The free end of a 50 mm ball screw must be kept from whipping inside a hollow steel rod of 56 mm bore, which slides 50 mm along it while the screw turns at 200 rpm. The screw ends in a 25 mm journal, with 16.3 mm of length between its 50 mm end face and a circlip. Air has to pass from one side to the other as the rod moves, the parts may warm from 20 to 60 °C, and the only load is the screw's own weight and whip. Make it for 200 cylinders a year.

A light load, sliding and turning against steel at once, suits a plain ring of acetal: it runs with little grease and cannot score the rod. At this number it is turned from rod stock rather than moulded.

Acetal grows about 0.25 mm over 56 mm when it warms by 40 °C. The outside is therefore 55.6 mm, so 0.4 mm of play never closes. The 25.1 mm bore and the 16 mm length, 0.3 less than its seat, leave the ring free to turn on the journal.

Three 4 mm holes let the air through. They lie on a 48 mm circle, so they reach 1 mm past the rim of the screw's 50 mm end face, which therefore cannot shut them. Chamfers of 1 mm ease the ring into the rod at assembly.

CAD program (build123d, mm):

```python
"""Tip guide."""

from math import cos, hypot, radians, sin
from build123d import *

LEAD_IN = 1
SLIP = 0.1
ROD_BORE = 56
TIP_D = 25
GUIDE_L = 16
GUIDE_PLAY = 0.4
GUIDE_VENT = 4
GUIDE_VENT_CIRCLE = 48
GUIDE_VENTS = 3


def on_circle(d, angles):
    return [(d / 2 * cos(radians(a)), d / 2 * sin(radians(a))) for a in angles]


def around(count, start=0):
    return [start + 360 * k / count for k in range(count)]


GUIDE_HOLES = on_circle(GUIDE_VENT_CIRCLE, around(GUIDE_VENTS))


def broken(points):
    """The corners (diameter, z) of a turned outline; a third number chamfers that corner."""
    out = []
    for k, (d, z, *size) in enumerate(points):
        for other in (points[k - 1], points[(k + 1) % len(points)]) if size else ():
            share = size[0] / hypot((other[0] - d) / 2, other[1] - z)
            out.append((d + (other[0] - d) * share, z + (other[1] - z) * share))
        if not size:
            out.append((d, z))
    return out


def half_section(*points):
    """The sketch that is revolved about Z, from corners (diameter, z)."""
    with BuildSketch(Plane.XZ) as sketch:
        with BuildLine():
            Polyline([(d / 2, z) for d, z in broken(points)], close=True)
        make_face()
    return sketch.sketch


def ring_section(bore, outside, z0, z1, edge=0):
    """A plain ring's half section, with all four edges chamfered by edge."""
    size = (edge,) if edge else ()
    return half_section((bore, z0, *size), (outside, z0, *size), (outside, z1, *size), (bore, z1, *size))


with BuildPart() as part:
    revolve(ring_section(TIP_D + SLIP, ROD_BORE - GUIDE_PLAY, 0, GUIDE_L, LEAD_IN), Axis.Z)
    with Locations(*GUIDE_HOLES):
        Hole(GUIDE_VENT / 2)

result = part.part
```
